This lid closes a drone's 49 g battery for good and also locks it in the craft. With y in mm from the pack's front edge and heights from its underside, the case is 35 x 80 with a 1.2 wall, and its rim lies at height 16.2. A notch 13 wide in the middle of its tail wall goes down to height 12.6 and gives a latch room to move. The pack slides forward under a deck whose underside is at 17.5. The deck is 1.1 thick and has an opening 12 wide from y 63.5 to 67.4. The craft's hull ends at y 70, and only what lies behind that can be touched. One thumb should free the pack with less than 6 N, but a chance brush should not. The cell's top is at height 13, from y 22.5 to 74.5. A charging lamp at (-1, 8.6) on a board at height 12.4 must be visible from above. Just ahead of it on the same board stands the battery's socket, with its back at y 7 and its top at height 16. Make 100,000 a year.

A separate catch would need its own pivot and spring, so I cut a springy tongue out of the lid. It is ABS, like the case, so the two can be welded by ultrasound; a ridge 0.3 mm high under its sides and tail melts to make the joint.

The tongue is 12 mm wide and 2 mm thick, from y 53 to the tail, and thins to 1.4 mm there to clear the cell when pressed. Its barb at y 67 stands 1.4 mm high. The ramp faces forward and snaps in by itself, and the square back holds 1.1 mm of deck.

To let go, the barb must drop 1.1 mm, 14 mm from the root. With a rigid root that would strain the plastic by about 1.4 % under the thumb, and by 1.7 % when the barb snaps in. The ribs at the root twist and take part of it. I estimate 4 N at the thumb, still to be tested.

Guards 1.4 mm high flank the tongue against chance touches. A tube with a 1.2 mm bore brings up the lamp's light. It is 2.6 mm across, which leaves a wall of 0.7 mm and a gap of 0.3 mm to the back of the socket. A tube of 3.2 mm would touch the socket, with no gap for tolerances.

The part in FreeCAD (millimetres):

```python
"""Battery lid. The latch is a tongue of the lid, rooted in a frame of ribs: its barb springs into the deck, and a thumb between the guards lets it go at 3.5 to 4 N."""

import math
import FreeCAD as App
import Part
from FreeCAD import Vector

WALL = 1.0
SHELL = 1.2
PLAY = 0.1
SLIT = 1.0
PACK = (35, 80, 17.2)
GRIP_YS, GRIP = (72.8, 75.2, 77.6), (1.2, 1.3)
DIRECTOR = (0.5, 0.3)  # energy director of the ultrasonic weld, as moulded
PACK_BOARD, PACK_BOARD_Y, PACK_BOARD_Z, CHARGE_LAMP = (32, 16, 1.0), 9.4, 11.4, (-1, -0.8)
LATCH_HALF = 6
LATCH_T = 2
LATCH_ROOT = 53
LATCH_Y = 67
LATCH_H = 1.4
LATCH_TIP = 1.4
LATCH_RIBS = (43, LATCH_ROOT - SHELL / 2)
LID_RIB = 2
GUARD_Y = 72.5
GUARD_H = 1.4
PACK_TOP = PACK[2] - WALL


def slope(degrees):
    return math.tan(math.radians(degrees))


def block(x0, x1, y0, y1, z0, z1):
    return Part.makeBox(x1 - x0, y1 - y0, z1 - z0, Vector(x0, y0, z0))


def prism(points, direction):
    return Part.Face(Part.makePolygon(points + points[:1])).extrude(direction)


def profile(points, half):
    """A side view, extruded right across."""
    return prism([Vector(-half, y, z) for y, z in points], Vector(2 * half, 0, 0))


def centred(size, y, z):
    """A rectangular wire about x = 0, at height z."""
    w, d = size[0] / 2, size[1] / 2
    corners = [Vector(-w, y - d, z), Vector(w, y - d, z), Vector(w, y + d, z), Vector(-w, y + d, z)]
    return Part.makePolygon(corners + corners[:1])


def director(at):
    return [(at - DIRECTOR[0] / 2, PACK_TOP), (at, PACK_TOP - DIRECTOR[1]), (at + DIRECTOR[0] / 2, PACK_TOP)]


inner, rim = PACK[0] / 2 - SHELL - 0.05, (PACK[0] - SHELL) / 2
lamp = (CHARGE_LAMP[0], PACK_BOARD_Y + CHARGE_LAMP[1])
guard = LATCH_HALF + SLIT

lid = block(-PACK[0] / 2, PACK[0] / 2, 0, PACK[1], PACK_TOP, PACK[2])
lid = lid.makeFillet(2, [e for e in lid.Edges if e.BoundBox.ZLength > WALL / 2])
window = block(LATCH_HALF, guard, LATCH_ROOT, PACK[1] + 1, PACK_TOP - 1, PACK[2] + 1)
lid = lid.cut(window).cut(window.mirror(Vector(0, 0, 0), Vector(1, 0, 0)))

side = [
    block(guard, guard + SHELL, GUARD_Y, PACK[1], PACK[2], PACK[2] + GUARD_H),
    block(guard, guard + SHELL, LATCH_RIBS[0], PACK[1] - SHELL - PLAY, PACK_TOP - LID_RIB, PACK_TOP),
]
for y in (28, 68):
    side.append(block(inner - SHELL, inner, y - 6, y + 6, PACK_TOP - 1.2, PACK_TOP))
side.append(prism([Vector(x, 1, z) for x, z in director(rim)], Vector(0, PACK[1] - 2, 0)))
side.append(prism([Vector(guard, y, z) for y, z in director(PACK[1] - SHELL / 2)], Vector(inner - 1 - guard, 0, 0)))
parts = side + [s.mirror(Vector(0, 0, 0), Vector(1, 0, 0)) for s in side]

for y in LATCH_RIBS:
    parts.append(block(-inner + PLAY / 2, inner - PLAY / 2, y - SHELL / 2, y + SHELL / 2, PACK_TOP - LID_RIB, PACK_TOP))
under = [(LATCH_RIBS[0], PACK[2] - LATCH_T), (LATCH_Y, PACK[2] - LATCH_T), (PACK[1], PACK[2] - LATCH_TIP)]  # its tip is thinned to clear the cell
# the tongue fills the full thickness between the slits together with the lid's plate
parts.append(profile(under + [(PACK[1], PACK_TOP), (LATCH_RIBS[0], PACK_TOP)], LATCH_HALF))
parts.append(profile([(LATCH_Y - 3.2, PACK[2]), (LATCH_Y, PACK[2]), (LATCH_Y, PACK[2] + LATCH_H), (LATCH_Y - 0.4, PACK[2] + LATCH_H)], LATCH_HALF - 0.5))
lean = 0.4 * slope(30)
for y in GRIP_YS[1:]:
    foot = centred((2 * LATCH_HALF - 2, GRIP[1]), y, PACK[2])
    top = centred((2 * LATCH_HALF - 2 - 2 * lean, GRIP[1] - 2 * lean), y, PACK[2] + 0.4)
    parts.append(Part.makeLoft([foot, top], True, True))

# the charger's lamp shows through a tube that ends just over it, slim enough to clear the battery's socket
tube_end = PACK_BOARD_Z + PACK_BOARD[2] + 1.2
parts.append(Part.makeCylinder(2.6 / 2, PACK_TOP - tube_end, Vector(lamp[0], lamp[1], tube_end)))
lid = lid.multiFuse(parts).removeSplitter()
lid = lid.cut(Part.makeCylinder(1.2 / 2, PACK[2] + 1 - PACK_BOARD_Z, Vector(lamp[0], lamp[1], PACK_BOARD_Z)))

result = lid.removeSplitter()
Part.show(result)
```
